One lever plugs a drive tray into its bay and pulls it out again. In mm: x right and z up from the tray's centre, y back from the housing's front face.

- Pivot: 3.5 axle at x −33.2, y 5.7, between bearings at z ±4.3; swing 50°.
- Bay's left wall: x −40.25 to −41.75, front edge y 0, cutout from y 5. Connector: 60 N over 4 mm, both ways, with at most 25 N at x 32. Those 25 N may also meet a blocked tray.
- Housing: hollow 77.4 × 13.4, 28 deep.
- Lamp cover at the left: radius 14.8 about the pivot, front y −7.4.
- Return spring round the hub: 7.5 across, 2.3 high, with a 7 mm leg.
- Latch: hairpin, x 23.9–34.8, 8.8 high, its tab through the front; the thumb needs a fixed counterpart.
- Air 0.5 l/s through the front.
- Room: x ±44.4, y from −20. V-0.

The bay can be gripped only 7 mm from the pivot, while the hand pushes 65 mm away. 60 N then needs at most 60 × 9.6 / 65 = 9 N before friction, but a blocked tray puts 25 × 65 / 7.05 = 230 N on the cam. PC V0 is tough enough to try; the heel's root has little margin and must be tested.

Heel and toe are solid, 6.6 high, with the bay's edge in the gullet between them. The toe pulls the tray in from the cutout; the heel pushes it out from the edge. A neck curves round the lamp cover at radius 15.8, 1 clear of it.

The grip is hollow: thirty honeycomb cells with webs of 1 feed its duct and the neck's pockets, and grooves hold the latch. A fin at x 15 faces the tab for the thumb. Ramps on the rear edge lead it into the housing. It is injection moulded, with slides for face, duct and end.

The model, in CadQuery:

```python
"""Handle."""

from math import asin, cos, degrees, radians, sin, tan
import cadquery as cq

WIDTH = 80
HEIGHT = 16
SIDE, TOP = WIDTH / 2, HEIGHT / 2
BEZEL_X = 42.9  # cap and handle stand over the bay's edge
WALL, PLAY, EDGE_R = 1.3, 0.1, 0.4
DRAFT, CURVE_DRAFT = 0.6, 1
BODY_D, PIVOT = 29.5, (-33.2, 5.7)
BEARING_Z = 4.3
CAP_R = 14.8
BARB = 0.6
LEAF, LOOP, LOOP_R, LATCH_Z = 2, (29.3, 16.3), 5.45, 4.4
LEG_IN, LEG_OUT = LOOP[0] - LOOP_R, LOOP[0] + LOOP_R
FACE_Y = -8.4
SEAM = 0.5
HANDLE_TIP = -24
SCOOP_X, SCOOP_Y, SCOOP_W, BAR_W, BAR_Z = -4, -4.8, 31.2, 22, 2.25
CELLS, CELL_PITCH, CELL_Z = 8, 3.75, 5.9
CELL = CELL_PITCH - 1  # the webs are 1 thick
CELL_TOP, CELL_TO, NECK_CELLS = 6.6, -1.5, (-16.9, -13)  # the cells reach into the duct, and between these x into the neck's pockets
FIN_X, FIN = 15.1, [(-7, 2.4, 12), (-9.5, 2.3, 9), (-15, 2.1, 8.3), (-15.7, 2, 6)]  # y, thickness, height
DENT, DENT_DEPTH = [(10.6, 1.5), (13.6, 6.3), (16.9, 6.3)], 1.1
SLOT_X, SLOT_Z = (27.2, 34.3), 5.7
NECK_R, NECK_ANGLES, POCKET_ANGLES = (15.8, 22.5), (-30, 48), [(-30, 12), (16, 44)]
INNER_Z, SPOKE_Z, CAM_Z, NECK_WEB = 6.2, 1.65, 3.3, 2
HUB_D, HUB_Z, COIL_WELL, LEG_SLOT = 5.9, BEARING_Z - 1.5 * PLAY, 8.4, 1
CORE_Y, DUCT_X, DUCT_Z, DUCT_TO = -6, (-10.6, 22.5), 4.9, 10.5
INLET_X, INLET_Z = 12, 5.1  # the duct is higher behind the honeycomb
SOCKET_X, SOCKET_FROM, GROOVE_FROM, SOCKET_TO, GROOVE_LIP = 27.1, 3, 9, 15.5, 0.7
HOOD_R, RAMP_L, RAMP_H = 7, 3, 0.8
HOOD = [(-14, -1), (-14, DUCT_TO), (12, DUCT_TO), (21, SOCKET_TO), (SOCKET_X - 0.2, SOCKET_TO), (SOCKET_X, -1)]
HEEL = [(1, -7.8), (-3, -9.4), (-5.2, -9.4), (-7.6, -7.5), (-7.8, -7)]  # it lies over the bay's left wall at first touch, and stays within x -44.4 as it swings
GULLET, ROOT_R = [(-3.4, -5.7), (-5.9, -0.6)], 2.2
TOE = [(-9.2, -0.6), (-9.6, -0.1), (-9.5, 1.3), (-8.1, 3.5), (-5.7, 3.5), (-3.9, 4.9)]
SPOKE_RIB = [(-1, 6.3), (2.2, 6), (6.5, 4.4), (15.2, 7.4), (16.6, 3.6), (16.2, -3.4), (15.5, -3.4)]
CROOK = [(15.5, 3.2), (11.5, 3.2), (9, -4.8)]  # the cap's wall lies here when the handle is open
SPOKE = [(-3, -3), (2, -6), (8, -3.7), (10.6, 4), (16.3, 4.7), (14.6, 16), (11, 16.4), (-4.2, 4.4)]
BAR_CORE = [(-10.3, 0.95), (7.6, 0.95), (10.6, 4.4), (21.8, 4.4)]
END_CORE_Y, END_CORE = -5.9, [(-25, 2.4, 12), (-20.4, 2.3, 11.8), (-16, 2.2, 2), (-12, 2.1, 1.8)]  # x, width, height
AXLE_D = 3.5
WIRE = 0.5
TORSION_R = 3.5
TORSION_LEGS = (7, 14)
TORSION_WAY = 30


def patch(plane, u0, u1, v0, v1):
    """A rectangle between limits, on a workplane."""
    return plane.center((u0 + u1) / 2, (v0 + v1) / 2).rect(abs(u1 - u0), abs(v1 - v0))


def outline(points):
    """A closed wire through points."""
    return cq.Wire.makePolygon([cq.Vector(*point) for point in points], close=True)


def both_ways(points):
    """Half an outline and its mirror image below."""
    return points + [(u, -v) for u, v in reversed(points)]


def at_y(y):
    """The x-z plane at y; it extrudes toward the front."""
    return cq.Workplane("XZ", origin=(0, y, 0))


def at_z(z):
    return cq.Workplane("XY", origin=(0, 0, z))


def blend(plan, corners, radius):
    """Rounds the corners of the wire that lie nearest these points."""
    vertices = [min(plan.Vertices(), key=lambda vertex: (vertex.Center() - cq.Vector(*corner)).Length)
                for corner in corners]
    return plan.fillet2D(radius, vertices)


def inset(points, distance):
    """The corners of a clockwise outline whose sides are moved inward."""
    corners = [cq.Vector(*point) for point in points]
    sides = [(b - a).normalized() for a, b in zip(corners, corners[1:] + corners[:1])]
    normals = [cq.Vector(side.y, -side.x) for side in sides]
    moved = [corner + (m + n) * (distance / (1 + m.dot(n)))
             for corner, m, n in zip(corners, normals[-1:] + normals[:-1], normals)]
    return [(corner.x, corner.y) for corner in moved]


def tapered(section, height, taper):
    """A body that narrows from the middle plane to both ends; section gives its outline for an inset."""
    wires = [section(abs(z) * tan(radians(taper))).translate(cq.Vector(0, 0, z)) for z in (-height, 0, height)]
    return cq.Workplane(obj=cq.Solid.makeLoft(wires, True))


def handle_front():
    """The scoops with their honeycomb, the dent at the fin and the slot for the tab, open to the front."""
    flare = (SCOOP_W - BAR_W) / 2 / (TOP - BAR_Z)

    def scoop(inset, top):
        return [(SCOOP_X + side * (BAR_W / 2 + flare * (z - BAR_Z) - inset), z)
                for side, z in ((-1, BAR_Z + inset), (1, BAR_Z + inset), (1, top), (-1, top))]

    # the scoop and its broken edge
    front = at_y(FACE_Y).polyline(scoop(0, TOP + WALL)).close().extrude(FACE_Y - SCOOP_Y, taper=DRAFT)
    front = front.union(at_y(FACE_Y).polyline(scoop(-EDGE_R, TOP + WALL)).close().extrude(-2 * EDGE_R, taper=45))

    corner_r = CELL / 2 / cos(radians(30))
    hexagon = outline([(corner_r * cos(radians(a)), corner_r * sin(radians(a))) for a in range(30, 390, 60)])
    centres = [(SCOOP_X + (i - (CELLS - row - 1) / 2) * CELL_PITCH, CELL_Z - row * CELL_PITCH * sin(radians(60)))
               for row in range(2) for i in range(CELLS - row)]
    cells = cq.Sketch().push(centres).face(hexagon).reset().face(outline(scoop(PLAY, CELL_TOP)), mode="i")
    neck_cells = (
        cells.copy()
        .push([(sum(NECK_CELLS) / 2, TOP / 2)])
        .rect(NECK_CELLS[1] - NECK_CELLS[0], TOP, mode="i")
        .reset()
    )
    front = (
        front
        .union(at_y(SCOOP_Y).placeSketch(cells).extrude(SCOOP_Y - CELL_TO, taper=DRAFT))
        .union(at_y(SCOOP_Y).placeSketch(neck_cells).extrude(SCOOP_Y - PLAY, taper=DRAFT))
        .mirror("XY", union=True)
    )
    dent = at_y(FACE_Y).polyline(both_ways(DENT)).close().extrude(-DENT_DEPTH)
    slot = patch(at_y(FACE_Y), *SLOT_X, -SLOT_Z, SLOT_Z).extrude(FACE_Y - CORE_Y)
    return front.union(dent).union(slot)


def handle_rear():
    """The hollows of the handle that open to the rear."""
    grille_y = SCOOP_Y + WALL

    def duct(x, z):
        section = cq.Sketch().rect(x - DUCT_X[0], 2 * z).vertices().fillet(WALL)
        return (
            at_y(SOCKET_TO)
            .center((DUCT_X[0] + x) / 2, 0)
            .placeSketch(section)
            .extrude(SOCKET_TO - grille_y, taper=DRAFT)
        )

    rear = duct(DUCT_X[1], DUCT_Z).union(duct(INLET_X, INLET_Z))  # air duct
    for x0, x1, y0, y1, z in [(LEG_IN - PLAY, SOCKET_X + EDGE_R, CORE_Y, SOCKET_TO, LATCH_Z - GROOVE_LIP),  # socket for the latch
                              (LEG_IN - PLAY, LEG_IN + LEAF + PLAY, GROOVE_FROM, SOCKET_TO, LATCH_Z + 2 * PLAY),  # its grooves
                              (SOCKET_X, LEG_OUT + PLAY / 2, CORE_Y, -SEAM, TOP - WALL),  # the tab rests on this room's right wall
                              (LEG_OUT + WALL, BEZEL_X - WALL, CORE_Y, -SEAM, TOP - WALL)]:
        rear = rear.union(patch(at_y(y1), x0, x1, -z, z).extrude(y1 - y0, taper=DRAFT))
    return rear.union(at_y(grille_y).polyline(both_ways(BAR_CORE)).close().extrude(grille_y - CORE_Y))


def handle_side():
    """The hollow of the flange's thick end, open toward the cap. Its core passes 1 in front of the heel."""
    sections = [cq.Sketch().rect(width, height).moved(cq.Location((0, 0, x))) for x, width, height in END_CORE]
    return cq.Workplane("YZ", origin=(0, END_CORE_Y, 0)).placeSketch(*sections).loft(ruled=True)


def polar(radius, angle):
    """A point about the pivot."""
    return PIVOT[0] + radius * cos(radians(angle)), PIVOT[1] + radius * sin(radians(angle))


def turned(radius, height, taper):
    """A round body about the pivot that narrows from the middle plane to both ends."""
    end = radius - height * tan(radians(taper))
    return (
        cq.Workplane("XZ", origin=(*PIVOT, 0))
        .polyline([(0, -height), (-end, -height), (-radius, 0), (-end, height), (0, height)])
        .close()
        .revolve(360, (0, 0, 0), (0, 1, 0))
    )


def handle_cam():
    """The bay's edge lies in the gullet between heel and toe."""
    def section(distance):
        plan = outline(inset(HEEL + GULLET + TOE + SPOKE_RIB + CROOK, distance))
        return blend(plan, [*GULLET, TOE[-2], *CROOK[:2]], ROOT_R + distance)

    return tapered(section, CAM_Z, CURVE_DRAFT)


def neck_and_hood(distance):
    """The neck swings round the cap; the hood covers duct and socket. Both end within the flange."""
    hood = inset(HOOD, distance)
    radius = NECK_R[1] - distance
    end = NECK_ANGLES[1] - degrees(asin(distance / radius))
    root = degrees(asin((hood[2][1] - PIVOT[1]) / radius))
    plan = (
        cq.Workplane()
        .moveTo(*polar(CAP_R, NECK_ANGLES[1] - degrees(asin(distance / CAP_R))))
        .lineTo(*polar(radius, end))
        .threePointArc(polar(radius, (end + root) / 2), polar(radius, root))
        .lineTo(*hood[2])
        .lineTo(*hood[3])
        .lineTo(*hood[4])
        .lineTo(*hood[5])
        .lineTo(*polar(CAP_R, NECK_ANGLES[0]))
        .close()
        .val()
    )
    return blend(plan, [(DUCT_X[0], DUCT_TO), HOOD[2]], HOOD_R + distance)


# flange
lean = TOP * tan(radians(CURVE_DRAFT))
handle = (
    at_y(-SEAM)
    .polyline([(HANDLE_TIP, 0), (HANDLE_TIP + lean, TOP), (BEZEL_X - lean, TOP),
               (BEZEL_X, 0), (BEZEL_X - lean, -TOP), (HANDLE_TIP + lean, -TOP)])
    .close()
    .extrude(-SEAM - FACE_Y)
    .edges("|X").edges("<Y")
    .fillet(EDGE_R)
)
handle = handle.union(tapered(neck_and_hood, INNER_Z, CURVE_DRAFT))

# ramps lead the hood into the body
ramps = (
    cq.Workplane("YZ")
    .polyline([(SOCKET_TO - RAMP_L, INNER_Z), (SOCKET_TO, INNER_Z - RAMP_H), (SOCKET_TO, INNER_Z)])
    .close()
    .extrude(SIDE)
    .mirror("XY", union=True)
)
handle = handle.cut(ramps).cut(turned(NECK_R[0], TOP, -CURVE_DRAFT))
handle = handle.union(handle_cam().translate((*PIVOT, 0)))

# well for the spring, and the slot that holds its lower leg
leg_plane = cq.Plane(origin=(*PIVOT, TOP), xDir=(cos(radians(TORSION_WAY)), sin(radians(TORSION_WAY)), 0), normal=(0, 0, 1))
leg_slot = (
    patch(cq.Workplane(leg_plane), -lean, TORSION_LEGS[0] + LEG_SLOT / 2 + lean,
          -TORSION_R - WIRE / 2 - lean, LEG_SLOT - TORSION_R - WIRE / 2 + lean)
    .extrude(-TOP, taper=CURVE_DRAFT)
    .mirror("XY", union=True)
)
handle = handle.cut(turned(COIL_WELL / 2, TOP, -CURVE_DRAFT)).cut(leg_slot)

spoke = (
    cq.Workplane(origin=(*PIVOT, 0))
    .polyline(SPOKE)
    .close()
    .extrude(SPOKE_Z, both=True)
    .union(cq.Workplane(origin=(*PIVOT, 0)).circle(COIL_WELL / 2 + PLAY).extrude(SPOKE_Z, both=True))
)
handle = (
    handle
    .union(spoke)
    .union(turned(HUB_D / 2, HUB_Z, CURVE_DRAFT))
    .cut(turned((AXLE_D + PLAY) / 2, TOP, -DRAFT))
)

# the latch's barb catches in this window
recesses = patch(at_z(INNER_Z), DUCT_X[1] - BARB, LEG_IN + BARB / 2, 0, SOCKET_FROM).extrude(-INNER_Z, taper=DRAFT)

# pockets in the neck, on both sides of its web
pocket_depth = INNER_Z - NECK_WEB / 2
pocket_lean = pocket_depth * tan(radians(CURVE_DRAFT))
pocket_in, pocket_out = NECK_R[0] + WALL, NECK_R[1] - WALL
pocket_ring = (
    cq.Workplane("XZ", origin=(*PIVOT, 0))
    .polyline([(-pocket_in, INNER_Z), (-pocket_out, INNER_Z),
               (-pocket_out + pocket_lean, NECK_WEB / 2), (-pocket_in - pocket_lean, NECK_WEB / 2)])
    .close()
    .revolve(360, (0, 0, 0), (0, 1, 0))
)
pocket_limit = patch(at_z(INNER_Z), -SIDE, 0, 0, BODY_D).extrude(-pocket_depth, taper=CURVE_DRAFT)
for angles in POCKET_ANGLES:
    wedge = (
        at_z(INNER_Z)
        .polyline([PIVOT, *[polar(SIDE, a) for a in angles]])
        .close()
        .extrude(-pocket_depth, taper=CURVE_DRAFT)
    )
    recesses = recesses.union(wedge.intersect(pocket_ring).intersect(pocket_limit))
handle = handle.cut(recesses.mirror("XY", union=True))

handle = handle.cut(handle_front()).cut(handle_rear()).cut(handle_side())

fin_sections = [cq.Sketch().rect(thickness, height).vertices().fillet(EDGE_R).moved(cq.Location((0, 0, -y)))
                for y, thickness, height in FIN]
fin = cq.Workplane("XZ", origin=(FIN_X, 0, 0)).placeSketch(*fin_sections).loft(ruled=True)

result = handle.union(fin)
```
